Heated blade that cuts plastic gates flush against a moulding. Datum: middle of the rear lower corner; heights up from the base, depths forward from the flat back.

- Base: sits on a 50 × 12.7 mm insulating plate. Pins of 2.5 mm stand 3 mm out of it at x = 0 and −16, depth 2.85. M3 screws enter at x = ±19, depth 8.15, up to height 4.2.
- The blade must be free to grow along x.
- Edge: at height 25, in the plane of the back, for gates up to 40 mm wide. It closes to 0.02 mm from a fixed land 0.6 mm wide.
- Heat: a 100 W cartridge, 6.3 × 44.5 mm, goes in from the +x end and must be held. It may seize and must still come out.
- Works at up to 400 °C, with 1960 N on the edge at worst.
- Yearly need: 400.

Hardness at 400 °C settles the steel. Stainless 420, tempered at 500 °C, stays hard there and doesn't scale round the heater. I mill, drill and ream it soft, harden the edge, then grind back and bevel.

The edge is 50 mm long, with a flat of 0.15 mm and a 35° bevel 2 mm high. Below it the front slopes at 18° through a hollow to the full 12.7 mm at the foot, so the blade stays slim at the gate and has room for the heater lower down.

The heater's 6.35 mm bore lies at height 8 and depth 4.35, which leaves 1.2 mm to the back. Two M2.5 screws from the front lock the cartridge. A 4.5 mm hole through the far end lets a punch drive it out.

Heated by 380 K, the blade grows about 0.2 mm in length. The middle pin therefore has a round hole and the other a slot with 0.6 mm of extra length.

The part in CadQuery (millimetres):

```python
"""Moving blade. Heated blade, lying on its back; the origin is the middle of the corner between its base and its back, x runs along the edge, y up from the base and z forward from the back."""

from math import radians, tan
import cadquery as cq

M2_5 = (2.5, 0.45, 2.05)
M3 = (3, 0.5, 2.5)
M3_CLEAR = 3.4
EDGE_BREAK = 0.3
DRILL_ANGLE = 118
FRAME_T = 12.7
EDGE_LAND = 0.15
BLADE_L, BLADE_H, BLADE_FOOT_H, BLADE_BEVEL_H, BLADE_BEVEL_ANGLE = 50, 25, 3, 2, 35
BLADE_SHOULDER_H, BLADE_HOLLOW_H, BLADE_FLANK_ANGLE, BLADE_HOLLOW_R = 9.5, 14.3, 18, 6
HEATER_BORE = 6.35
HEATER_L = 44.5
HEATER_UP = 8
HEATER_IN = 4.35
HEATER_BORE_DEPTH, HEATER_BORE_DRILL, HEATER_BORE_DRILL_DEPTH = HEATER_L, 6.1, HEATER_L + 0.6  # the lead leaves the cartridge clear of the bore's edge
KNOCK_OUT_D = 4.5  # a 4 mm punch drives a seized cartridge out
HEATER_SCREW_PITCH = 20
HEATER_SCREW_UP = 5.5
HEATER_SPOT_D = 5
HEATER_SPOT_Z = 10.7
HEATER_TAP_DEPTH, HEATER_DRILL_DEPTH = 4.8, 5.5
BLADE_SCREW_PITCH = 38
BLADE_SCREW_Y = -1.8
BLADE_RELIEF_DEPTH, BLADE_TAP_DEPTH, BLADE_DRILL_DEPTH = 1, 5.5, 7
PIN_XS = (0, -16)
PIN_Y = 3.5
PIN_SLIP = 2.53
PIN_SLOT = 0.6
PIN_DEPTH = 3.4
PIN_DRILL = 2.35
PIN_DRILL_DEPTH = 3.9
PIN_LEAD = 0.2


def pair(pitch):
    return (-pitch / 2, pitch / 2)


BLADE_SCREWS = [(x, FRAME_T / 2 - BLADE_SCREW_Y) for x in pair(BLADE_SCREW_PITCH)]
PINS = [(x, FRAME_T / 2 - PIN_Y) for x in PIN_XS]


def point_length(d):
    return d / 2 / tan(radians(DRILL_ANGLE / 2))


def stepped_holes(places, *profile):
    """Tools at the points of a workplane, turned from (diameter, depth) pairs that run from the mouth to the axis."""
    tool = (
        cq.Workplane("XZ")
        .polyline([(0, 0)] + [(d / 2, -depth) for d, depth in profile])
        .close()
        .revolve(360, (0, 0, 0), (0, 1, 0))
        .val()
    )
    return places.eachpoint(lambda loc: tool.moved(loc), True)


BEVEL_T = EDGE_LAND + BLADE_BEVEL_H * tan(radians(BLADE_BEVEL_ANGLE))
FLANK_SLOPE = tan(radians(BLADE_FLANK_ANGLE))
HOLLOW = (BLADE_HOLLOW_H, BEVEL_T + (BLADE_H - BLADE_BEVEL_H - BLADE_HOLLOW_H) * FLANK_SLOPE)
BLADE_FRONT = [
    (0, FRAME_T), (BLADE_FOOT_H, FRAME_T), (BLADE_SHOULDER_H, FRAME_T - (BLADE_SHOULDER_H - BLADE_FOOT_H) * FLANK_SLOPE),
    HOLLOW, (BLADE_H - BLADE_BEVEL_H, BEVEL_T), (BLADE_H, EDGE_LAND)]

blade = (
    cq.Workplane("YZ", origin=(-BLADE_L / 2, 0, 0))
    .polyline([(0, 0), (BLADE_H, 0)] + BLADE_FRONT[::-1])
    .close()
    .extrude(BLADE_L)
    .edges(cq.selectors.NearestToPointSelector((0, *HOLLOW)))
    .fillet(BLADE_HOLLOW_R)
)

heater_end = cq.Workplane("YZ", origin=(BLADE_L / 2, 0, 0)).pushPoints([(HEATER_UP, HEATER_IN)])
blade = blade.cut(stepped_holes(
    heater_end,
    (HEATER_BORE + 2 * EDGE_BREAK, 0),
    (HEATER_BORE, EDGE_BREAK),
    (HEATER_BORE, HEATER_BORE_DEPTH),
    (HEATER_BORE_DRILL, HEATER_BORE_DEPTH),
    (HEATER_BORE_DRILL, HEATER_BORE_DRILL_DEPTH),
    (0, HEATER_BORE_DRILL_DEPTH + point_length(HEATER_BORE_DRILL)),
))
blade = blade.cut(heater_end.circle(KNOCK_OUT_D / 2).extrude(-BLADE_L))

# Screws that lock the heater, each in a spot face
heater_screws = cq.Workplane("XY", origin=(0, 0, HEATER_SPOT_Z)).pushPoints(
    [(x, HEATER_SCREW_UP) for x in pair(HEATER_SCREW_PITCH)]
)
blade = blade.cut(heater_screws.circle(HEATER_SPOT_D / 2).extrude(FRAME_T))
blade = blade.cut(stepped_holes(
    heater_screws,
    (M2_5[0], 0),
    (M2_5[0], HEATER_TAP_DEPTH),
    (M2_5[2], HEATER_TAP_DEPTH),
    (M2_5[2], HEATER_DRILL_DEPTH),
    (0, HEATER_DRILL_DEPTH + point_length(M2_5[2])),
))

# The tap drills in the base run out into the heater's bore; their screws stop short of it
blade = blade.cut(stepped_holes(
    cq.Workplane("XZ").pushPoints(BLADE_SCREWS),
    (M3_CLEAR, 0),
    (M3_CLEAR, BLADE_RELIEF_DEPTH),
    (M3[0], BLADE_RELIEF_DEPTH),
    (M3[0], BLADE_TAP_DEPTH),
    (M3[2], BLADE_TAP_DEPTH),
    (M3[2], BLADE_DRILL_DEPTH),
    (0, BLADE_DRILL_DEPTH + point_length(M3[2])),
))

# Hole and slot for the pins that stand out of the insulating plate
hole, slot = PINS
blade = blade.cut(stepped_holes(
    cq.Workplane("XZ").pushPoints([hole]),
    (PIN_SLIP + 2 * PIN_LEAD, 0),
    (PIN_SLIP, PIN_LEAD),
    (PIN_SLIP, PIN_DEPTH),
    (PIN_DRILL, PIN_DEPTH),
    (PIN_DRILL, PIN_DRILL_DEPTH),
    (0, PIN_DRILL_DEPTH),
))
blade = blade.cut(
    cq.Workplane("XZ").pushPoints([slot]).slot2D(PIN_SLOT + PIN_SLIP, PIN_SLIP).extrude(-PIN_DEPTH)
)

result = blade
```
